A tall laboratory burette is carried on a soft plastic bottle, 95 mm in diameter with an 8 mm radius round its base, and needs a stand that holds the bottle upright and stops it tipping. At worst the load weighs 290 g, with its centre of mass 22 mm off the bottle's axis and 350 mm above the bench, and must stay up on a 10° slope; a full bottle brings the load to about 1.3 kg. The bottle is pushed in by hand with no more than 40 N, its base bulges down when it is squeezed, and the hand needs its wall free from 50 mm above the bench. The foot may be 160 mm across, but a flask is held close beside it, so smaller is better. Splashes of dilute acid, alkali and ethanol occur; 5,000 are needed a year.

Tipping decides the foot. At 137 mm across, with about 85 g of stand low down, the joint centre of mass lies 290 × 22 / 375 = 17.0 mm off axis and about 273 mm up. That gives arctan(51.5 / 273), or about 10.7°, a thin margin to be tested.

PP resists the splashes and moulds well at this volume. The foot and floor are 4 mm thick to put weight at the bottom, while the cup thins to 2.7 mm at its rim. The underside is open, so one core forms it.

The cup is 40 mm high, which leaves the bottle's wall free for the hand. Eight ribs, 1.6 mm thick at the floor, stand 0.6 mm inside the bottle's radius there and ease off upward with the draft. They spring the soft wall in, and the bottle's round heel leads it between them. The floor is dished 3 mm so that a bulging base does not lift the bottle.

CAD program (FreeCAD, mm):

```python
"""Stand."""

import math

import FreeCAD as App
import Part
from FreeCAD import Vector

DRAFT = 0.6
SLOPE = math.tan(math.radians(DRAFT))
FOOT_D, FOOT_H, FOOT_R, CUP_D, CUP_H, CUP_WALL = 137, 12.5, 18, 103, 40, 2.7
FOOT_WALL = 4  # foot and floor are the ballast for a full burette on an empty bottle
RIBS, RIB_T = 8, 1.6
FLOOR_Z, DISH, RIB_GRIP = 8, 3, 0.6  # the floor is dished for the base, which bulges when the bottle is squeezed
BOTTLE_D = 95
HEEL_R = 8

foot, cup, wall = FOOT_D / 2, CUP_D / 2, FOOT_WALL
lean, inside, heel = (CUP_H - FLOOR_Z) * SLOPE, cup - CUP_WALL, BOTTLE_D / 2 - HEEL_R - 2


def pt(r, z):
    return Vector(r, 0, z)


def arc(centre, start, end):
    """Shorter arc from start to end."""
    a, b = start - centre, end - centre
    return Part.Arc(start, centre + (a + b).normalize() * a.Length, end).toShape()


def arc_centre(top, bottom, radius):
    """Centre of the foot's arc, on its lower, inner side."""
    chord = bottom - top
    side = Vector(chord.z, 0, -chord.x).normalize()
    return (top + bottom) * 0.5 + side * math.sqrt(radius**2 - (chord.Length / 2) ** 2)


def round_corner(corner, before, after, radius):
    """Centre and ends of a fillet between two lines."""
    u, v = (before - corner).normalize(), (after - corner).normalize()
    half = u.getAngle(v) / 2
    reach = radius / math.tan(half)
    centre = corner + (u + v).normalize() * (radius / math.sin(half))
    return centre, corner + u * reach, corner + v * reach


def round_foot(low, high, hub, hub_radius, radius, outside):
    """Centre and ends of a fillet between a wall line and the foot's arc."""
    up = (high - low).normalize()
    out = Vector(up.z, 0, -up.x)
    reach = hub_radius + radius if outside else hub_radius - radius
    w = low + out * radius - hub
    along = -w.dot(up) + math.sqrt(w.dot(up) ** 2 - w.dot(w) + reach**2)
    centre = low + out * radius + up * along
    return centre, centre - out * radius, hub + (centre - hub).normalize() * hub_radius


# Cup and flared foot, hollow below
shoulder, brim = pt(cup + lean, FOOT_H), pt(cup, CUP_H)
brim_in, floor_edge = pt(inside, CUP_H), pt(inside - lean, FLOOR_Z)
floor_heel, under_heel = pt(heel, FLOOR_Z), pt(heel, FLOOR_Z - wall)
under_edge, hollow_top = pt(cup - 0.2, FLOOR_Z - wall), pt(cup, FOOT_H - wall)
foot_in, rim = pt(foot - wall, 0), pt(foot - 0.02, 1.2)

outer_hub = arc_centre(shoulder, rim, FOOT_R)
inner_hub = arc_centre(hollow_top, foot_in, FOOT_R - wall)

c1, shoulder_wall, shoulder_foot = round_foot(shoulder, brim, outer_hub, FOOT_R, 2, True)
c2, floor_wall, floor_flat = round_corner(floor_edge, brim_in, floor_heel, 1)
c3, under_flat, under_wall = round_corner(under_edge, under_heel, hollow_top, 2)
c4, hollow_wall, hollow_foot = round_foot(under_edge, hollow_top, inner_hub, FOOT_R - wall, 1, False)

section = Part.Wire([
    Part.makePolygon([shoulder_wall, brim, brim_in, floor_wall]),
    arc(c2, floor_wall, floor_flat),
    Part.makePolygon([
        floor_flat, floor_heel, pt(heel / 2, FLOOR_Z - DISH), pt(0, FLOOR_Z - DISH),
        pt(0, FLOOR_Z - DISH - wall), pt(heel / 2, FLOOR_Z - DISH - wall), under_heel, under_flat,
    ]),
    arc(c3, under_flat, under_wall),
    Part.makeLine(under_wall, hollow_wall),
    arc(c4, hollow_wall, hollow_foot),
    arc(inner_hub, hollow_foot, foot_in),
    Part.makePolygon([foot_in, pt(foot, 0), rim]),
    arc(outer_hub, rim, shoulder_foot),
    arc(c1, shoulder_foot, shoulder_wall),
])
stand = Part.Face(section).revolve(Vector(0, 0, 0), Vector(0, 0, 1), 360)

# Ribs spring the bottle's wall in; its round heel is the lead-in
grip = BOTTLE_D / 2 - RIB_GRIP
taper = (CUP_H - FLOOR_Z + 1) * SLOPE
# The wedge narrows along y, so it is stood up on z
rib = Part.makeWedge(
    grip, FLOOR_Z - 1, -RIB_T / 2, -RIB_T / 2 + taper, grip + taper,
    cup - 0.7, CUP_H, RIB_T / 2, RIB_T / 2 - taper, cup - 0.7 - taper,
)
rib.rotate(Vector(0, 0, 0), Vector(1, 0, 0), 90)
ribs = [rib.rotated(Vector(0, 0, 0), Vector(0, 0, 1), 30 + i * 360 / RIBS) for i in range(RIBS)]

result = stand.fuse(ribs).removeSplitter()
Part.show(result)
```
